Each of a walking robot's two gearmotors needs a mount that stops it turning and sliding, four mounts a year in all. Take the motor's axis as datum, with y = 0 at the gearbox's front face and y negative toward the rear. The gearbox is 16 mm across and 19 long; behind it, the can is 15.5 across, 19 long, with two horizontal flats 12 apart. The floor's locating pocket lies 13.5 below the axis, and its 20.4 × 22.4 mm outline is centred at y = −24. The cover's inner face lies 12.5 above the axis, and the mount should help to hold it. Two 2.6 mm holes in the floor, 7.3 either side of the axis at y = −24, take screws from below, whose heads seat 2 mm under the pocket's bottom; the cover has a 2.6 mm screw hole above the axis at the same y. Stall torque is 0.2 N m. The front 13 mm of the gearbox must stay free for another support. The motor enters from the front.

The can's flats are the natural stop against 0.2 N m: across their 9.8 mm width that is 20 N, which printed PETG holds easily. A one-piece block with a matching bore needs no clamp halves.

The block is 20 × 22 × 26 mm and fills the height from pocket to cover. The flat-sided bore runs 16 mm along the can, then opens to 16.4 mm for the last 6 mm of the gearbox; the step between them stops the motor. All 0.4 mm of play in height lies above the motor. An M3 set screw in a brass insert presses the gearbox down and locks it lengthwise.

Two 1.8 mm pilot holes in the base take thread-forming screws from below. A second insert, for M2, sits in the top and ties down the middle of the cover.

It prints with the bore upright, so the bore needs no support. Light infill saves mass.

The part in CadQuery (millimetres):

```python
"""Motor block. The gearmotor's axis is y; the flats of its can take the torque.

y = 0 is the block's middle, 24 behind the gearbox's front face; +y points to the front.
"""

import cadquery as cq

HEIGHT = 35  # from the floor's underside to the cover's top
PLATE = 5  # floor and cover
MID = HEIGHT / 2  # the motor's axis, from the floor's underside
DECK = HEIGHT - PLATE  # underside of the cover
LEAD_IN = 0.4
SLOT_W = 16
POCKET = 1  # locates each motor block
POD_Y = 34
GEARBOX_D, GEARBOX_L = 16, 19
CAN_D = 15.5
CAN_FLATS = 12
GEARMOTOR_Y = POD_Y - SLOT_W / 2  # the gearbox's face; like BLOCK_Y and SET_SCREW_Y, it counts from the robot's middle
BLOCK_W, BLOCK_L, BLOCK_Y = 20, 22, 2
BLOCK_SCREW_X = 7.3
BLOCK_PLAY = 0.4  # all above the gearmotor, which the set screw presses down
SET_SCREW_Y = 9.5
INSERT_D = 4
SHORT = 9.5
PILOT_D, PILOT_SPARE = 1.8, 0.6
SINK = 2
M2_HOLE_D = 2.4
SMALL_INSERT_D = 3
SMALL_INSERT_HOLE_L = 5

foot_z, top_z = PLATE - POCKET - MID, DECK - MID
shoulder_y = GEARMOTOR_Y - GEARBOX_L - BLOCK_Y

can = (
    cq.Workplane("XZ", origin=(0, 0, BLOCK_PLAY / 2))
    .circle((CAN_D + BLOCK_PLAY) / 2)
    .extrude(BLOCK_L, both=True)
    .intersect(
        cq.Workplane("XY", origin=(0, 0, BLOCK_PLAY / 2)).box(BLOCK_W, 2 * BLOCK_L, CAN_FLATS + BLOCK_PLAY)
    )
)
gearbox = (
    cq.Workplane("XZ", origin=(0, shoulder_y, BLOCK_PLAY / 2))
    .circle((GEARBOX_D + BLOCK_PLAY) / 2)
    .extrude(-BLOCK_L)
)

block = (
    cq.Workplane("XY", origin=(0, 0, foot_z))
    .box(BLOCK_W, BLOCK_L, top_z - foot_z, centered=(True, True, False))
    .faces("<Z")
    .edges()
    .chamfer(LEAD_IN)
    .cut(can)
    .cut(gearbox)
    .faces(">Y")
    .edges("%CIRCLE")
    .chamfer(LEAD_IN)
)
block = (
    block.faces(">Z")
    .workplane(origin=(0, 0, 0))
    .cboreHole(M2_HOLE_D, SMALL_INSERT_D, SMALL_INSERT_HOLE_L, top_z)
    .faces(">Z")
    .workplane(origin=(0, SET_SCREW_Y - BLOCK_Y, 0))
    .hole(INSERT_D, top_z)
    .faces("<Z")
    .workplane(origin=(0, 0, 0))
    .pushPoints([(way * BLOCK_SCREW_X, 0) for way in (-1, 1)])
    .hole(PILOT_D, SHORT + SINK - PLATE + POCKET + PILOT_SPARE)
)

result = block
```
